A cabinet's perforated front door, 1,917 mm high and under 15 kg, needs its hinge-side upright; 800 a year. Measure outward from the door's centre line, forward from the frame and up from the door's foot. The 1 mm mesh ends 219 mm out and 14 to 15 mm forward, and is welded on with the cross rails. Two 6 mm hinge pins stand 290 mm out and 13 mm forward, on frame brackets 10 mm wide and 5 mm thick with their tops at 352 and 1,582 mm. Lugs 5 mm thick, welded inside the upright, rest on 1.6 mm washers there and reach 5.5 mm outward from the pin's axis. The door lifts 16 mm to come off. It must swing past a 6.3 mm screw that stands 17 mm forward from the frame, 273 mm out at height 1,593 mm. Keep 2 mm off the frame and within 300 mm of the centre line.

This upright must keep a tall, light door straight and leave room for the hinges. I fold it from one piece of 1.5 mm DC01, which welds to the mesh. The section is 78 mm wide and 33 mm deep, with a ridge along the front and a 20 mm return at the back. That depth gives stiffness without a second part.

The inner wall stands 219 mm from the centre line, so the mesh's edge butts against it. The outer wall's inside face is 5.5 mm from the pins' axis, where the lugs meet it for welding.

At each hinge a notch 23.6 mm high clears the bracket. It runs 22 mm below the bracket's top: 5 mm of bracket, 16 mm of lift and 1 mm to spare. Above the upper notch the return's free edge is cut back by 9 mm for another 14 mm of height, so that it swings past the screw.

The part in build123d (millimetres):

```python
"""Hinge stile. x = 0 is its outer face, 297 mm out from the door's centre line, and x runs in toward that line.
y = 0 is the front of the frame, with forward as -y; z = 0 is the door's foot."""

import math
from build123d import *

HEIGHT = 1995
DOOR_Z, DOOR_T, DOOR_BEND, DOOR_GAP, DOOR_X = 78, 1.5, 3, 3, 297
DOOR_H = HEIGHT - DOOR_Z
MESH_X = 219
STILE_ROOT, STILE_CREST, STILE_CORNER, CREST_R = (MESH_X, -17), (248, -37), (DOOR_X, -30), 12
STILE_RETURN = 20
HINGE_Z = (430, 1660)
HINGE_T = 5
HINGE_WASHER = 1.6
HINGE_LIFT = 16
ANTI_LIFT_Z = HINGE_Z[1] + HINGE_WASHER + HINGE_T + 4
RIGHT = (1, 0, 0)
BACK = (0, 1, 0)
UP = (0, 0, 1)
CUT = Mode.SUBTRACT


def rounded_path(points, radii):
    start = points[0]
    for corner, following, r in zip(points[1:], points[2:], radii):
        before, after = (corner - start).normalized(), (following - corner).normalized()
        setback = r * math.tan(math.radians(before.get_angle(after)) / 2)
        Line(start, corner - before * setback)
        start = corner + after * setback
        TangentArc(corner - before * setback, start, tangent=before)
    Line(start, points[-1])


def folded(points, t, radii=None):
    """Section of bent sheet. The points follow one face, with the metal to their left; inside radii are t unless given."""
    near = [Vector(*point) for point in points]
    ways = [(b - a).normalized() for a, b in zip(near, near[1:])]
    lefts = [Vector(-way.Y, way.X) for way in ways]
    mitres = [lefts[0], *((a + b) / (1 + a.dot(b)) for a, b in zip(lefts, lefts[1:])), lefts[-1]]
    far = [point + mitre * t for point, mitre in zip(near, mitres)]
    outside = [a.cross(b).Z > 0 for a, b in zip(ways, ways[1:])]
    radii = radii or [t] * len(outside)
    with BuildSketch() as section:
        with BuildLine():
            rounded_path(near, [r + t * out for r, out in zip(radii, outside)])
            rounded_path(far, [r + t * (not out) for r, out in zip(radii, outside)])
            Line(near[0], far[0])
            Line(near[-1], far[-1])
        make_face()
    return section.sketch


def pad(sketch, axis, start, end, mode=Mode.ADD, draft=0):
    """With draft, in degrees, it narrows from start to end."""
    plane, way = {"x": (Plane.YZ.offset(start), RIGHT), "y": (Plane.XZ.offset(-start), BACK), "z": (Plane.XY.offset(start), UP)}[axis]
    extrude(plane * sketch, amount=abs(end - start), dir=Vector(way) * (end - start), taper=draft, mode=mode)


def block(x, y, z, mode=Mode.ADD):
    with Locations((sum(x) / 2, sum(y) / 2, sum(z) / 2)):
        Box(abs(x[1] - x[0]), abs(y[1] - y[0]), abs(z[1] - z[0]), mode=mode)


def above(heights, datum):
    return [z - datum for z in heights]


def stile():
    path = [(MESH_X, -DOOR_GAP), STILE_ROOT, STILE_CREST, STILE_CORNER, (DOOR_X, -DOOR_GAP), (DOOR_X - STILE_RETURN, -DOOR_GAP)]
    pad(folded([(x - DOOR_X, y) for x, y in path], DOOR_T, [DOOR_BEND, CREST_R, DOOR_BEND, DOOR_BEND]), "z", 0, DOOR_H)


def hinge_notches(x, y):
    for z in above(HINGE_Z, DOOR_Z):
        block(x, y, (z - HINGE_T - HINGE_LIFT - 1, z + HINGE_WASHER), CUT)


with BuildPart() as part:
    stile()
    hinge_notches((-STILE_RETURN, 0), (-25, 0))
    block((-STILE_RETURN, -11), (-DOOR_GAP - DOOR_T, 0), above((HINGE_Z[1], ANTI_LIFT_Z + 5), DOOR_Z), CUT)  # swings past the anti-lift screw
    mirror(about=Plane.YZ, mode=Mode.REPLACE)

result = part.part
```
